Children look through this chest of a small toy figure at a lit circuit board, and it closes the body against a rear half at an upright seam. From the body's underside, its middle and the seam, the neighbours are: 2.7 mm spigots facing forward, 2.8 behind the seam at ±5.8, height 11.95, with 1.6 mm thread-forming screws that end 1.7 ahead of it; 1.1 mm pins at ±6.7, height 6.2, reaching 1.5 ahead; a board whose front lies 1.15 ahead, with contacts out to 2.5; rear side walls whose inner faces are at ±6.65; hip hooks reaching ±6.5 and 2.8 ahead, 1.2 above the underside; and a 2.9 mm lamp upright on the middle line at the seam, from height 12.3 to 17.6, with a 3.2 mm flange 1.0 high at its foot. It carries half of a neck for a 4.9 mm head bore seated at height 13.9, with a groove 0.05 deep from 4.2 to 4.8 above that seat, and half of each peg for arm clips of 3.88 bore, 1.6 wide, from 7.85 out at height 7.95; 30,000 a year.

A clear window that also holds screws and springs suggests PC, injection moulded. Half the neck and half of each peg lie on the seam, so the mould opens straight.

The chest is 4.0 mm deep with a 1.1 mm front wall. Its inner face, 2.9 mm ahead of the seam, clears the contacts by about 0.4 mm and the hip hooks by 0.1 mm.

Two bosses fill the upper corners and reach 2.8 mm behind the seam to the spigots. Their 1.4 mm pilot holes give the screws about 3.9 mm of thread. At the waist the ledges run on as 1.3 mm tongues between the rear half's walls, so the lower edge is guided where there is no screw.

Pads stop 0.1 mm short of the board. A thick board therefore can't hold the halves open.

CAD program (CadQuery, mm):

```python
"""Torso front."""

from math import atan, degrees
import cadquery as cq

NECK_D = 4.9
NECK_SPRUNG = 0.08
PLAY = 0.1
LEAD_IN = 0.3
WALL = 1.1
DRAFT = 1.0
INSIDE_R = 0.3
TORSO_Z = 16.3
BOARD_Z = 22.5
SHOULDER_Z = 24.25
NECK_Z = 30.2
TORSO_W, TORSO_H = 15.5, NECK_Z - TORSO_Z
CHEST_DEPTH, CHEST_EDGE_R = 4.0, 0.8
BACK_DRAFT = 1.5
SCREW_SPAN = 11.6
CORNER_R = (TORSO_W - SCREW_SPAN) / 2
SCREW_UP = TORSO_H - CORNER_R
BOSS_REACH = 2.8  # the front half's bosses reach into the rear half
SPIGOT_D = 2.7
SPIGOT_H = 0.5
LEDGE_X = 5.6
TONGUE_L = 1.3  # the front half's ledges run on between the rear half's walls, and pilot the waist
NECK_H, NECK_SLIT, NECK_ROOT_R = 4.8, 0.3, 0.25
NECK_BORE, NECK_THROAT = 3.0, 2.7  # round the lamp, and over its dome
POST_D = NECK_D - PLAY / 2
BEAD_UP, BEAD_H, BEAD_RAMP = 4.2, 0.05, 0.1  # the head's groove strips off its core at 2 %
POST_LEAN = (NECK_D + NECK_SPRUNG - POST_D) / 2 / BEAD_UP
PEG_D, PEG_BORE = 4.0, 1.6
BUTTON_D, BUTTON_W, BUTTON_R = 6.1, 1.95, 0.9
SEAT_X, SEAT_H = 6.1, 3.0  # pads on either side of the board's ears
DOWEL_D, DOWEL_X, DOWEL_L = 1.1, 6.7, 1.5  # the rear half's pins through the board's notches
SCREW_PILOT = 1.4
CLIP_W = 1.6
CLIP_X = TORSO_W / 2 + PLAY
BUTTON_X = CLIP_X + CLIP_W + PLAY
BOARD_D, BOARD_T, BOARD_BACK = 12.0, 0.8, -0.35
BOARD_FRONT = BOARD_BACK - BOARD_T
EAR_H = 3.0
LAMP_D = 2.9
LAMP_H = 5.3
FLANGE_D = 3.2
FLANGE_H = 1.0
LAMP_Z = BOARD_Z + BOARD_D / 2 + 0.1
SIDES = (1, -1)


def across(y):
    """The upright plane at that depth, facing forward."""
    return cq.Workplane("XZ", origin=(0, y, 0))


def ahead_of(y):
    """All the space in front of that depth."""
    return across(y).rect(4 * TORSO_W, 4 * TORSO_W).extrude(2 * CHEST_DEPTH)


def both(x, y):
    return [(side * x, y) for side in SIDES]


def torso_outline():
    """The torso seen from the front, running on below its flat underside."""
    return (
        cq.Workplane("XZ")
        .moveTo(-TORSO_W / 2, -WALL)
        .lineTo(TORSO_W / 2, -WALL)
        .lineTo(TORSO_W / 2, SCREW_UP)
        .tangentArcPoint((SCREW_SPAN / 2, TORSO_H), relative=False)
        .lineTo(-SCREW_SPAN / 2, TORSO_H)
        .tangentArcPoint((-TORSO_W / 2, SCREW_UP), relative=False)
        .close()
    )


def corner_bosses():
    """The two screw bosses, which fill the upper corners."""
    near, low = SCREW_SPAN / 2 - CORNER_R, SCREW_UP - CORNER_R
    boss = (
        cq.Workplane("XZ")
        .moveTo(TORSO_W / 2, low)
        .lineTo(TORSO_W / 2, SCREW_UP)
        .tangentArcPoint((SCREW_SPAN / 2, TORSO_H), relative=False)
        .lineTo(near, TORSO_H)
        .lineTo(near, SCREW_UP)
        .tangentArcPoint((SCREW_SPAN / 2, low), relative=False)
        .close()
        .extrude(-BOSS_REACH, taper=BACK_DRAFT)
    )
    return boss.union(boss.mirror("YZ"))


def chest_room():
    """The room for the board, open below between the two ledges."""
    side, top = TORSO_W / 2 - WALL, TORSO_H - WALL
    near, low = SCREW_SPAN / 2 - CORNER_R, SCREW_UP - CORNER_R
    return (
        cq.Workplane("XZ")
        .moveTo(LEDGE_X, -2 * WALL)
        .lineTo(LEDGE_X, WALL)
        .lineTo(side, WALL)
        .lineTo(side, low)
        .lineTo(SCREW_SPAN / 2, low)
        .tangentArcPoint((near, SCREW_UP), relative=False)
        .lineTo(near, top)
        .lineTo(-near, top)
        .lineTo(-near, SCREW_UP)
        .tangentArcPoint((-SCREW_SPAN / 2, low), relative=False)
        .lineTo(-side, low)
        .lineTo(-side, WALL)
        .lineTo(-LEDGE_X, WALL)
        .lineTo(-LEDGE_X, -2 * WALL)
        .close()
    )


def half_post():
    """One half of the neck post. It leans away from the slit; the head bends it upright, and clicks over its bead."""
    r = POST_D / 2
    root_r = NECK_ROOT_R + PLAY
    post = (
        cq.Workplane("XZ")
        .moveTo(0, -WALL / 2)
        .lineTo(r + 2 * NECK_ROOT_R, -WALL / 2)
        .lineTo(r + 2 * NECK_ROOT_R, -PLAY)
        .lineTo(r + root_r, -PLAY)
        .tangentArcPoint((r, root_r - PLAY), relative=False)
        .lineTo(r, BEAD_UP)
        .lineTo(r + BEAD_H, BEAD_UP + BEAD_RAMP)
        .lineTo(r + BEAD_H, BEAD_UP + 2 * BEAD_RAMP)
        .lineTo(r - LEAD_IN / 2, NECK_H)
        .lineTo(0, NECK_H)
        .close()
        .revolve(360, (0, 0, 0), (0, 1, 0))
        .rotate((0, 0, 0), (1, 0, 0), degrees(atan(POST_LEAN)))
        .translate((0, 0, TORSO_H))
    )
    return post.intersect(ahead_of(-NECK_SLIT / 2))


def half_pegs():
    """One half of both shoulder pegs with their buttons."""
    root, end = TORSO_W / 2 - WALL / 2, BUTTON_X + BUTTON_W
    peg = (
        cq.Workplane("XZ", origin=(0, 0, SHOULDER_Z - TORSO_Z))
        .moveTo(root, 0)
        .lineTo(root, PEG_D / 2)
        .lineTo(BUTTON_X, PEG_D / 2)
        .lineTo(BUTTON_X, BUTTON_D / 2 - LEAD_IN / 2)
        .lineTo(BUTTON_X + LEAD_IN / 2, BUTTON_D / 2)
        .lineTo(end - BUTTON_R, BUTTON_D / 2)
        .tangentArcPoint((end, BUTTON_D / 2 - BUTTON_R), relative=False)
        .lineTo(end, 0)
        .close()
        .revolve(360, (0, 0, 0), (1, 0, 0))
    )
    return peg.union(peg.mirror("YZ")).intersect(ahead_of(0))


def post_bores():
    """The lamp's way up the neck, and the bores of the pegs."""
    tip = LAMP_Z + LAMP_H - NECK_Z
    grip = tip - LAMP_D / 3
    lamp = cq.Workplane("XY", origin=(0, 0, LAMP_Z - TORSO_Z))
    flange = lamp.circle(FLANGE_D / 2 + PLAY).extrude(FLANGE_H + PLAY)
    bore = lamp.circle(NECK_BORE / 2).extrude(NECK_Z - LAMP_Z)
    throat = lamp.circle(NECK_THROAT / 2).extrude(NECK_Z + NECK_H + WALL - LAMP_Z)
    # The bore leans outward with the post's halves, so that they spring clear of a lamp of up to 3.0
    leaning = (
        cq.Workplane("XY", origin=(0, 0, TORSO_H))
        .ellipse(NECK_BORE / 2, NECK_BORE / 2, 90)
        .workplane(offset=grip)
        .ellipse(NECK_BORE / 2 + POST_LEAN * grip, NECK_BORE / 2, 90)
        .workplane(offset=tip - grip)
        .ellipse(NECK_THROAT / 2, NECK_THROAT / 2, 90)
        .loft(ruled=True)
    )
    pegs = (
        cq.Workplane("YZ", origin=(0, 0, SHOULDER_Z - TORSO_Z))
        .circle(PEG_BORE / 2)
        .extrude(BUTTON_X + BUTTON_W, both=True)
    )
    return flange.union(bore).union(throat).union(leaning).union(pegs)


def board_pads():
    """Where the ears of the board lie between the halves."""
    width = TORSO_W / 2 - WALL / 2 - SEAT_X
    up = BOARD_Z - TORSO_Z - EAR_H / 2 + SEAT_H / 2
    return across(WALL - CHEST_DEPTH).pushPoints(both(SEAT_X + width / 2, up)).rect(width, SEAT_H)


def ledge_ends():
    """The ends of both ledges at the seam, clear of the side walls."""
    width = TORSO_W / 2 - WALL - PLAY / 2 - LEDGE_X
    return cq.Workplane("XZ").pushPoints(both(LEDGE_X + width / 2, WALL / 2)).rect(width, WALL)


def make_torso_front():
    floor = WALL - CHEST_DEPTH
    below = cq.Workplane("XY").rect(2 * TORSO_W, 4 * CHEST_DEPTH).extrude(-2 * WALL)
    front = torso_outline().extrude(CHEST_DEPTH, taper=DRAFT).cut(below)
    front = front.faces("<Y").edges("not <Z").fillet(CHEST_EDGE_R)
    front = front.cut(chest_room().extrude(-floor, taper=DRAFT / 2))
    rim = cq.selectors.BoxSelector(
        (-TORSO_W / 2, floor - PLAY, SCREW_UP - CORNER_R - PLAY),
        (TORSO_W / 2, floor + PLAY, TORSO_H - WALL + PLAY),
    )
    front = front.edges(rim).fillet(INSIDE_R)
    front = front.union(corner_bosses()).union(half_post()).union(half_pegs())
    # The ledges run on as tongues, with a lead-in for the hip's hooks and the rear half's walls
    tongues = ledge_ends().extrude(-TONGUE_L, taper=DRAFT / 2).faces(">Y").edges().chamfer(LEAD_IN)
    front = front.union(tongues)
    # Pads keep the board on its pins; they clear the thickest board, so that the halves always close
    front = front.union(board_pads().extrude(floor - BOARD_FRONT + PLAY))
    dowels = (
        cq.Workplane("XZ")
        .pushPoints(both(DOWEL_X, BOARD_Z - TORSO_Z))
        .circle((DOWEL_D + PLAY) / 2)
        .extrude(DOWEL_L + PLAY)
    )
    front = front.cut(dowels).cut(post_bores())
    # Pilot holes, each behind a recess for the rear half's spigot
    return (
        front.copyWorkplane(cq.Workplane("ZX", origin=(0, BOSS_REACH, 0)))
        .pushPoints([(SCREW_UP, side * SCREW_SPAN / 2) for side in SIDES])
        .cboreHole(SCREW_PILOT, SPIGOT_D + PLAY, SPIGOT_H + PLAY, BOSS_REACH - floor)
    )


result = make_torso_front()
```
